- Sets the play of a guide roller on an aluminium carriage that runs on round shafts.
- Seat: 10 mm bore, 18 mm deep from the carriage's top face. Its floor is 4 mm thick and has a concentric 6.6 mm hole.
- Roller: 5 mm bore, 8 mm wide, lies against the underside of that floor. An M5 × 20 cap screw comes up through it and holds it.
- The roller's axis must move at least 0.4 mm toward and away from the shaft, and then stay put.
- Adjustment is from above, on two carriages out of three through a 6.6 mm hole in a covering plate. Nothing may stand above the top face.
- Side load on the roller: up to about 500 N (estimate).
- Quantity: 600 a year.

Turning an off-centre thread inside a round seat moves the roller with one small part. The thread is 0.5 mm off centre, so the roller moves 0.5 mm each way. The M5 screw then sweeps a 6 mm circle inside the 6.6 mm hole, which leaves 0.3 mm all round.

The outside is 9.97 mm for the 10 mm seat, and the length of 16 mm keeps it 2 mm below the top face. The thread's thinnest wall is 2 mm. Past roller and floor, the screw has 8 mm of thread. Tightening it pulls the bush down on the floor of the seat and locks the setting.

A slot 1.5 mm wide and 2 mm deep takes the screwdriver. I turn the bush from free-cutting steel bar, which cuts quickly and gives a stronger thread than aluminium. Then it is tapped, slotted and blackened.

The model, in OpenSCAD:

```openscad
// Eccentric bush.

$fn = 96;

BUSH_D = 9.97;
BUSH_LENGTH = 16;
BUSH_THROW = 0.5;
BUSH_SLOT = [1.5, 2];
BUSH_BORE = 5;
BUSH_CHAMFER = 0.5;
eps = 0.01;

// A disc between z0 and z1, with both rims chamfered by c
module chamfered_disc(d, z0, z1, c) {
    r = d / 2;
    rotate_extrude()
        polygon([
            [0, z0], [r - c, z0], [r, z0 + c],
            [r, z1 - c], [r - c, z1], [0, z1]
        ]);
}

difference() {
    chamfered_disc(BUSH_D, 0, BUSH_LENGTH, BUSH_CHAMFER);

    translate([-BUSH_THROW, 0, -eps])
        cylinder(d = BUSH_BORE, h = BUSH_LENGTH + 2 * eps);

    translate([-(BUSH_D + 1) / 2, -BUSH_SLOT[0] / 2, BUSH_LENGTH - BUSH_SLOT[1]])
        cube([BUSH_D + 1, BUSH_SLOT[0], BUSH_SLOT[1] + eps]);
}
```
